A factory station of about 300 kg is carried by fork truck, and two of these pieces take the forks, so 2,000 are needed a year. Each lies across two parallel steel rails, 65 mm square, whose flat tops are level and whose outer faces are 371 mm apart; it must not stick out beyond those faces. The forks are 150 mm wide and 50 mm thick, come in square to the rails from either side, and lift from inside with 1.5 kN on each piece, or 3 kN over a bump. The driver sees the mouth from above and at a distance, and the station stands indoors.

The fork needs a closed tunnel that can be joined to both rails, so a length of rectangular S235 tube does the whole job with two saw cuts. A section of 180 x 75 mm with 4 mm walls leaves an opening of 172 x 67 mm, which gives the fork 22 mm of play in width and 17 mm in height.

Both ends are cut at 45°. The floor is 365 mm long and crosses both rails within their 371 mm, while the roof is only 215 mm long. A fork tip that comes in high therefore has 75 mm of open floor below it before it meets the roof.

The fork lifts against the roof and bears near its own edges, 11 mm from the side walls. At 3 kN that bends the roof with 1,500 N x 11 mm on each side. Over 215 x 4²/6 = 573 mm³ this is 29 MPa, far below the yield of S235. The open ends let coating in and need no vent hole.

The model, in FreeCAD:

```python
"""Fork pocket."""

import math
import FreeCAD as App
import Part
from FreeCAD import Vector

TUBE_WALL, TUBE_R = 4, 8
POCKET_W = 180
POCKET_H = 75
POCKET_L = 290
POCKET_MITRE = 45


def rounded_bar(width, height, length, radius):
    """A bar along X, centred on the origin, with its long edges rounded."""
    bar = Part.makeBox(length, width, height, Vector(-length / 2, -width / 2, -height / 2))
    long_edges = [e for e in bar.Edges if e.BoundBox.XLength > length / 2]
    return bar.makeFillet(radius, long_edges)


def tube(width, height, length):
    outside = rounded_bar(width, height, length, TUBE_R)
    inside = rounded_bar(width - 2 * TUBE_WALL, height - 2 * TUBE_WALL, length, TUBE_R - TUBE_WALL)
    return outside.cut(inside)


# The mitred ends, as a trapezoid that is taller and wider than the tube
reach = POCKET_H * math.tan(math.radians(POCKET_MITRE))
bottom = POCKET_L / 2 + reach
top = POCKET_L / 2 - reach
outline = Part.makePolygon([
    Vector(-bottom, -POCKET_W, -POCKET_H),
    Vector(bottom, -POCKET_W, -POCKET_H),
    Vector(top, -POCKET_W, POCKET_H),
    Vector(-top, -POCKET_W, POCKET_H),
    Vector(-bottom, -POCKET_W, -POCKET_H),
])
mitres = Part.Face(outline).extrude(Vector(0, 2 * POCKET_W, 0))

pocket = tube(POCKET_W, POCKET_H, POCKET_L + 2 * POCKET_H).common(mitres)

result = pocket
Part.show(result)
```
